Fitters often take the gear head off a small electric screwdriver, and this part joins the head to the body. Measured from the face where the head stops: the head has a 16 H7 bore, 12.5 mm deep, and three M3 cone-point screws that reach in to 7.2 mm radius, 3 mm ahead of that face, at 90°, 180° and 270°. A 2 mm pin at 0° and 10.25 mm radius sets the angle of head and body. Behind, the body offers a flat face 25.5 mm across and an 11 mm pilot bore, free to a depth of 3.5 mm for this part. Four M2.5 screws at 8 mm radius (45°, 135° and so on) pass through from the front and clamp it to the body. A 4 mm hexagon shaft turns in the middle and must stay roughly central when the head is off. The joint carries 1.8 N m of bending and 0.9 N m of torque, up to 4 N m in a jam. 200 are made a year.

Cone points press on this part at every exchange and would bruise aluminium, so it is turned from 303 stainless, with spigot and pilot on one axis.

The spigot is 15.97 mm across and 12 mm long, so the bending becomes a pair of forces of about 1.8 N m / 12 mm = 150 N. A groove 14 mm across has a 45° front flank. The cone points push on it and draw the head back against the 25 mm flange.

The M2.5 heads lie partly outside the 16 mm bore, so they can't stand above the flange. Their 5 mm counterbores go 3 mm into the 8 mm flange, and on the way they cut four flutes in the spigot. The flutes lie between the cone points, which still meet full metal.

The first 3 mm of the bore are 5.2 mm wide and hold the hexagon, 4.6 mm over its corners, within 0.35 mm of centre. Behind that it opens to 8.5 mm. The pin is pressed into a 2 mm hole in the flange.

CAD program (CadQuery, mm):

```python
"""Collar. z runs to the rear from the spigot's front end, so the face where the head stops is at z = 12; the pin's 0 degrees is +x."""

import math
import cadquery as cq

CLEAR = {2: 2.4, 2.5: 2.9}  # clearance holes
SLIP = 0.03
LEAD_IN = 0.3
PLATE_T = 8
HEAD_L = 69
SPIGOT_D, SPIGOT_L = 16, 12  # head joint 16 H7/f7
LOCK_SCREW_Z = 66
LOCK_POINT_D = 0.75
LOCK_POINT_R = 7.2
HEAD_END_X = PLATE_T + HEAD_L
PILOT_D = 11
PILOT_L = 3
FLANGE_SCREW_R = 8
FLANGE_SCREW_SUNK = 3
FLANGE_COUNTERBORE_D = 5
FLANGE_SCREWS = [(FLANGE_SCREW_R * math.cos(math.radians(a)), FLANGE_SCREW_R * math.sin(math.radians(a))) for a in (45, 135, 225, 315)]
CLOCK_PIN = (10.25, 0)
CLOCK_PIN_D = 2
COLLAR_D, COLLAR_W = 25, 8
COLLAR_X = HEAD_END_X - SPIGOT_L
COLLAR_L = SPIGOT_L + COLLAR_W + PILOT_L
LOCK_GROOVE_D, LOCK_GROOVE_W = 14, 2  # the set screws bear on its 45 degree flank, and draw the head against the collar
LOCK_GROOVE_Z = PLATE_T + LOCK_SCREW_Z - COLLAR_X - LOCK_POINT_D / 2 + LOCK_POINT_R - LOCK_GROOVE_D / 2
LOCK_FLANK = (SPIGOT_D - SLIP - LOCK_GROOVE_D) / 2
COLLAR_OUTSIDE = [(SPIGOT_D - SLIP, 0), (SPIGOT_D - SLIP, LOCK_GROOVE_Z - LOCK_FLANK), (LOCK_GROOVE_D, LOCK_GROOVE_Z), (LOCK_GROOVE_D, LOCK_GROOVE_Z + LOCK_GROOVE_W),
                  (SPIGOT_D - SLIP, LOCK_GROOVE_Z + LOCK_GROOVE_W), (SPIGOT_D - SLIP, SPIGOT_L), (COLLAR_D, SPIGOT_L), (COLLAR_D, SPIGOT_L + COLLAR_W),
                  (PILOT_D - SLIP, SPIGOT_L + COLLAR_W), (PILOT_D - SLIP, COLLAR_L)]
GUIDE_D, GUIDE_L, COLLAR_BORE = 5.2, 3, 8.5  # holds the drive shaft's end in line while the head is off, and is clear of it at work
COLLAR_INSIDE = [(GUIDE_D, 0), (GUIDE_D, GUIDE_L), (COLLAR_BORE, GUIDE_L + 0.3 * (COLLAR_BORE - GUIDE_D)), (COLLAR_BORE, COLLAR_L)]
FRONT_FACE = cq.Plane(origin=(0, 0, 0), xDir=(1, 0, 0), normal=(0, 0, -1))
STOP_FACE = cq.Plane(origin=(0, 0, SPIGOT_L), xDir=(1, 0, 0), normal=(0, 0, -1))

# turned body; both outlines are (diameter, z) from front to rear
collar = (
    cq.Workplane("XZ")
    .polyline([(d / 2, z) for d, z in [*COLLAR_OUTSIDE, *reversed(COLLAR_INSIDE)]])
    .close()
    .revolve(360, (0, 0, 0), (0, 1, 0))
)

# chamfers: flange rims, rear end, guide's mouth, spigot's front end
collar = collar.edges(cq.selectors.RadiusNthSelector(-1)).chamfer(0.2)
collar = collar.faces(">Z").edges().chamfer(LEAD_IN)
collar = collar.faces("<Z").edges(cq.selectors.RadiusNthSelector(0)).chamfer(LEAD_IN)
collar = collar.faces("<Z").edges(cq.selectors.RadiusNthSelector(-1)).chamfer(0.5)

# flange screws, sunk from the front
collar = (
    collar.copyWorkplane(cq.Workplane(FRONT_FACE))
    .pushPoints(FLANGE_SCREWS)
    .cboreHole(CLEAR[2.5], FLANGE_COUNTERBORE_D, SPIGOT_L + FLANGE_SCREW_SUNK)
)

# clock pin's hole, with a lead-in at its mouth
collar = (
    collar.copyWorkplane(cq.Workplane(STOP_FACE))
    .pushPoints([CLOCK_PIN])
    .cskHole(CLOCK_PIN_D, CLOCK_PIN_D + 2 * LEAD_IN, 90)
)

result = collar
```
